In a spring clamp for one mains wire, this part is the fixed jaw and the conductor, and it must take the spring's force so that the plastic round it doesn't. Its pocket is 9.2 mm wide; from the back wall (x = 0) and the shelf it stands on (z = 0, reaching x = 5.8), the roof is at z = 17.6, a cover rib keeps it back at x = 11.3, z = 11.8, and the wire, 0.8 to 1.8 mm thick or in a collared ferrule, rises from below through a 4.3 mm entry centred on x = 9.4. A V spring inside pinches the wire forward at about z = 11.8 with up to 26 N, two prongs at 2.5 to 4.4 mm either side of the centre pass the front jaw below z = 10.5, and a 0.5 mm² lead is welded to the front at z = 14.7. It carries 0.43 A, briefly 6 A, and 60,000 are needed yearly.

A U of 0.8 mm brass C260 closes the spring's force in metal: one leg stands on the back wall and the other is the jaw. At the pinch, 26 N acts 5.2 mm below the bridge, so the stress is 26 × 5.2 / (8.8 × 0.8² / 6) = 144 MPa, which hard brass bears.

The jaw is 8.8 mm wide where the wire is pinched, and so fills the pocket there. Below z = 10.8 it narrows to a 4.4 mm neck, which leaves the prongs 0.3 mm a side. Its end flares out by 30° to lead the wire in and clear a ferrule's collar.

Even the neck has 4.4 × 0.8 = 3.5 mm² for 0.43 A.

The bar is stamped and bent, with an inner radius of one thickness, then tumbled and tinned for lasting contact.

The part in build123d (millimetres):

```python
"""Current bar. The pocket's back wall is at x = PLATE = 2.4 here, and the shelf at z = SHELF_Z = 29.5."""

from math import cos, radians, sin
from build123d import *

PLATE = 2.4
WALL = 1.7
WEB = 1.4
SEAM_X = 17
SILL_Z = 24
FLOOR_Z = SILL_Z + WALL
RUNNER_H = 2.4
SHELF_Z = FLOOR_Z + RUNNER_H + WEB
BAR_T, BAR_W, BAR_X, BAR_TOP, BAR_NECK, NECK_Z, NECK_R = 0.8, 8.8, 12.8, 46.9, 4.4, 40.3, 0.4
FLARE_Z, FLARE_L, FLARE = 36.6, 4.6, 30  # the bar's end leads the wire in, and leaves room for its insulation or collar
SPRING_T = 0.5
SPRING_R = 2
LOOP_X = PLATE + BAR_T + SPRING_T + SPRING_R


def step(point, length, angle):
    return point[0] + length * cos(radians(angle)), point[1] + length * sin(radians(angle))


def bent_strip(corners, thick, radius, width):
    """A strip along a middle line in x and z."""
    with BuildPart() as strip:
        with BuildSketch(Plane.XZ):
            with BuildLine():
                FilletPolyline(corners, radius=radius + thick / 2)
            trace(line_width=thick)
        extrude(amount=width / 2, both=True)
    return strip.part


def bar_line():
    back, front, top = PLATE + BAR_T / 2, BAR_X + BAR_T / 2, BAR_TOP - BAR_T / 2
    return [(back, SHELF_Z), (back, top), (front, top), (front, FLARE_Z), step((front, FLARE_Z), FLARE_L, FLARE - 90)]


# A U that carries the spring's force in metal alone. It fills the pocket where the wire is pinched; below, a neck passes the prongs
with BuildPart() as bar:
    add(bent_strip(bar_line(), BAR_T, BAR_T, BAR_W))
    with BuildSketch(Plane.YZ.offset(LOOP_X)):
        for s in (-1, 1):
            with Locations((s * (BAR_NECK + BAR_W) / 2, SHELF_Z)):
                RectangleRounded(BAR_W, 2 * (NECK_Z - SHELF_Z), NECK_R)
    extrude(amount=SEAM_X, mode=Mode.SUBTRACT)

result = bar.part
```
